A battery's positive plate is lead oxide paste held in a conducting grid. Design the grid. Sizes start at the middle of the plate's foot.

- Grid and paste fill the room between two squeezed glass mats: 1.8 mm thick at the foot, 2.0 mm at 102 mm up.
- The cell is 77.8 mm wide at the foot. The mats must overhang the plate.
- The other pole's strap crosses 112.2 mm up. Stay 10 mm below it.
- The plate's own lead strap, 14 mm wide, has its underside at the same height, centred 20 mm to one side. It is cast 3 mm deep round the grid's connection.
- Hold at least 11 cm³ of paste, spread flush with both faces, through engine vibration.
- Deliver 77.5 A for 30 s, at no more than 0.52 A/cm² over both faces.
- Sulfuric acid; no topping up, so little gassing.
- 4.8 million a year.

A plate of 74 x 102 mm has 2 x 7.4 x 10.2 = 151 cm² of face, or 0.51 A/cm², and stays 10.2 mm below the other pole's strap.

I cast the grid in lead-calcium-tin alloy, which stands the acid and gasses little. A book mould can be cut to the wedge. The lead shrinks onto the blocks that form the 45 windows, and would jam there if the windows' walls stood square to the plate. So both sides of every wire and the frame's inner walls have 10° of draft from the plate's middle plane, taken off the metal. The wires narrow from 1.2 mm at the middle to 0.97 mm at their faces, and the paste gains a little room.

The frame has the plate's full thickness, so the paste is spread level with it. Four upright and eight cross wires, 1.2 mm wide and 1.3 thick, lie at least 0.25 mm under each face. The paste closes over them and keys from window to window.

Current gathers toward the lug, so the top bar is 4 mm high and the rest of the frame 2 mm. The draft leaves 7.8 mm² of the bar's 4 x 2 mm. Up to 52/74 of the current comes from the far side: 54.5 A / 7.8 mm² = 7.0 A/mm². The lug, 10 x 2 mm, carries 77.5 / 20 = 3.9 A/mm². The plate's corners are rounded, to spare the mats.

The part in CadQuery (millimetres):

```python
"""Positive grid."""

from math import radians, tan
import cadquery as cq

DRAFT = 0.5
FLOOR = 2.5
PLATE_W = 74
PLATE_H = 102
POSITIVE_T = 1.8
POSITIVES = 4
FRAME, TOP_BAR, WIRE_W, WIRE_COVER, COLUMNS, ROWS = 2, 4, 1.2, 0.25, 5, 9
WINDOW_DRAFT = 10  # from the middle plane to each face, so that the grid leaves its book mould
LUG_W, LUG_Y, LUG_GRIP = 10, 20, 3
MAT_T = 1.45
FAN = 2 * DRAFT / (2 * POSITIVES + 1)
FOLD_Z = FLOOR + 2 * MAT_T
PLATE_Z = FOLD_Z + POSITIVE_T / 2
STRAP_Z = 118.5
LUG_TOP = STRAP_Z + LUG_GRIP - PLATE_Z
FROM_EDGE = (True, False, True)


def plate_room(thickness, width):
    """The wedge between the two faces of a plate, lying flat"""
    foot = thickness / 2
    top = foot + LUG_TOP * tan(radians(FAN / 2))
    return (
        cq.Workplane("YZ")
        .polyline([(0, -foot), (LUG_TOP, -top), (LUG_TOP, top), (0, foot)])
        .close()
        .extrude(width / 2, both=True)
    )


def drafted_bar(plane, centre, width, depth, draft):
    """A bar right across the plate, whose sides lean out by the draft from the middle plane"""
    middle = width / 2
    face = middle + depth * tan(radians(draft))
    return (
        cq.Workplane(plane)
        .polyline([
            (centre - middle, 0), (centre - face, -depth), (centre + face, -depth),
            (centre + middle, 0), (centre + face, depth), (centre - face, depth),
        ])
        .close()
        .extrude(PLATE_H, both=True)
    )


def paste(thickness):
    """The active mass: it fills the grid's frame and buries the wires"""
    w, h, wire = PLATE_W - 2 * FRAME, PLATE_H - FRAME - TOP_BAR, thickness - 2 * WIRE_COVER
    mass = (
        plate_room(thickness, PLATE_W)
        .intersect(drafted_bar("XZ", 0, w, thickness, WINDOW_DRAFT))
        .intersect(drafted_bar("YZ", FRAME + h / 2, h, thickness, WINDOW_DRAFT))
    )
    for i in range(1, COLUMNS):  # upright wires
        mass = mass.cut(drafted_bar("XZ", i * w / COLUMNS - w / 2, WIRE_W, wire / 2, -WINDOW_DRAFT))
    for i in range(1, ROWS):  # cross wires
        mass = mass.cut(drafted_bar("YZ", FRAME + i * h / ROWS, WIRE_W, wire / 2, -WINDOW_DRAFT))
    return mass


thickness = POSITIVE_T

wedge, room = plate_room(thickness, PLATE_W), paste(thickness)
lug = cq.Workplane("XY", origin=(LUG_Y, 0, 0)).box(
    LUG_W, LUG_TOP, 2 * thickness, centered=FROM_EDGE
)
frame = (
    cq.Workplane("XY")
    .box(PLATE_W, PLATE_H, 2 * thickness, centered=FROM_EDGE)
    .union(lug)
    .edges("|Z and (not >Y)")
    .fillet(1.2)
    .intersect(wedge)
    .cut(room)
)

result = frame
```
